In a plunger test, a syringe hangs needle down by its flange while a probe presses from above with up to 100 N. Design the seat it hangs in. Twelve a year.

The datum is the syringe's axis on the table. The flange rests at 94 mm. The barrel is 8.15 mm across. A robot brings it in horizontally from the front, its fingers 10 mm high, centred 15.55 mm below the flange and open to 14.5 mm each side.

A loose drip tray slides in from the front under the needle. Its tongue is 33 mm wide and 10 mm high, and ends 8.5 mm behind the axis.

The table has M5 threads at x = ±24. A small sheet fork is screwed on at 72 mm height with two M3, at x = 60 and 10 mm before and behind the axis. Clips for other syringes need two M5 thumb screws in the front, at x = −52 and −20, height 56. Liquid drips here.

Every opening faces the front, so one block of 6061-T6 can be milled from that side, then drilled and anodised against the drips.

The block is 40 mm deep. It is 130 mm wide up to 72 mm, which gives the fork its shelf, and 94 mm wide above that.

The barrel's slot is 8.6 mm wide and runs the full height. It opens to 12.6 mm at the front, so the robot may arrive up to 2 mm off. The flange lies on the top face at both sides of the slot. Over the fingers' window that top is 8.5 mm thick: 50 N × 12.7 mm on the window's depth, 29 × 8.5² / 6 = 349 mm³, gives 1.8 MPa.

Two windows widen the slot. The one for the fingers is 34 mm wide and 14 mm high, 2 mm clear above and below. The one for the drip tray is also 34 mm wide and reaches up to 14.5 mm.

The M5 screws go in from the top, with their heads sunk to 40 mm above the table, so 50 mm screws are long enough.

The model, in FreeCAD:

```python
"""Syringe seat. A barrel hangs by its flange in the slot, which widens for the fingers and for the catch tray; two thumb screws take the clips of other formats."""

import math
import FreeCAD as App
import Part
from FreeCAD import Vector

NEST_GROOVES = ((15, 21, 0), (16, 33, 11))
FLANGE_T = 1.9
GRIP_BELOW = NEST_GROOVES[1][1] / 2 - FLANGE_T / 2  # 15.55 from a syringe's flange to the middle of the fingers: half the pitch of the grooves in the tray it is picked from, less half the flange
SEAT_SCREW = 24
SEAT_TOP = 94
SEAT_SHOULDER = 72
KNOBS = [(-52, 56), (-20, 56)]
FORK_AT = (60, -36)
FORK_SCREWS = 20
CATCH_TONGUE = (33, 8.5, 10)
BARREL_SLOT, SLOT_MOUTH = 8.6, 12.6  # for 1 ml long syringes, ISO 11040-4
PITCH = {3: 0.5, 4: 0.7, 5: 0.8, 6: 1, 8: 1.25, 12: 1.75}
CLEAR = {3: 3.4, 4: 4.5, 5: 5.5, 6: 6.6, 8: 9, 12: 13.5}
SINK = {3: 6.5, 4: 8, 5: 10, 6: 11, 8: 15}


def prism(points, along):
    return Part.Face(Part.makePolygon(points + points[:1])).extrude(along)


def block(x0, x1, y0, y1, z0, z1, r=0):
    """A box, its edges along y rounded to r."""
    box = Part.makeBox(x1 - x0, y1 - y0, z1 - z0, Vector(x0, y0, z0))
    return box.makeFillet(r, [e for e in box.Edges if e.BoundBox.YLength > 1]) if r else box


def tapped(m, top, deep, down):
    """A blind thread, down from top, and the tap drill's hole beyond it."""
    core, end = (m - PITCH[m]) / 2, deep + 2 * PITCH[m]
    thread = Part.makeCylinder(m / 2, deep, top, down)
    drill = Part.makeCylinder(core, end, top, down)
    tip = Part.makeCone(core, 0, core / math.tan(math.radians(59)), top + down * end, down)
    return thread.multiFuse([drill, tip])


def counterbored(m, x, y, top, floor, low):
    sink = Part.makeCylinder(SINK[m] / 2, top - floor, Vector(x, y, floor))
    return sink.fuse(Part.makeCylinder(CLEAR[m] / 2, top - low, Vector(x, y, low)))


half, grip, tongue = BARREL_SLOT / 2, SEAT_TOP - GRIP_BELOW, CATCH_TONGUE[0] / 2 + 0.5

profile = [(-65, 0), (65, 0), (65, SEAT_SHOULDER), (47, SEAT_SHOULDER), (47, SEAT_TOP), (-47, SEAT_TOP), (-47, SEAT_SHOULDER), (-65, SEAT_SHOULDER)]
part = prism([Vector(x, -20, z) for x, z in profile], Vector(0, 40, 0))
part = part.makeFillet(6, [e for e in part.Edges
                           if abs(abs(e.CenterOfMass.x) - 47) < 0.01 and abs(e.CenterOfMass.z - SEAT_SHOULDER) < 0.01])

part = part.cut(block(-half, half, -21, 9, 0, SEAT_TOP))
part = part.cut(prism([Vector(-SLOT_MOUTH / 2, -20, 0), Vector(SLOT_MOUTH / 2, -20, 0), Vector(0, SLOT_MOUTH / 2 - 20, 0)], Vector(0, 0, SEAT_TOP)))  # lead-in
part = part.cut(block(-17, 17, -21, 9, grip - 7, grip + 7, 4.2))
part = part.cut(block(-tongue, tongue, -21, 9, -10, CATCH_TONGUE[2] + 4.5, 4.2))

for x, z in KNOBS:
    part = part.cut(tapped(5, Vector(x, -20, z), 12, Vector(0, 1, 0)))
for y in (-FORK_SCREWS / 2, FORK_SCREWS / 2):
    part = part.cut(tapped(3, Vector(FORK_AT[0], y, SEAT_SHOULDER), 8, Vector(0, 0, -1)))
for x in (-SEAT_SCREW, SEAT_SCREW):
    part = part.cut(counterbored(5, x, 0, SEAT_TOP, 40, 0))

result = part.removeSplitter()
Part.show(result)
```
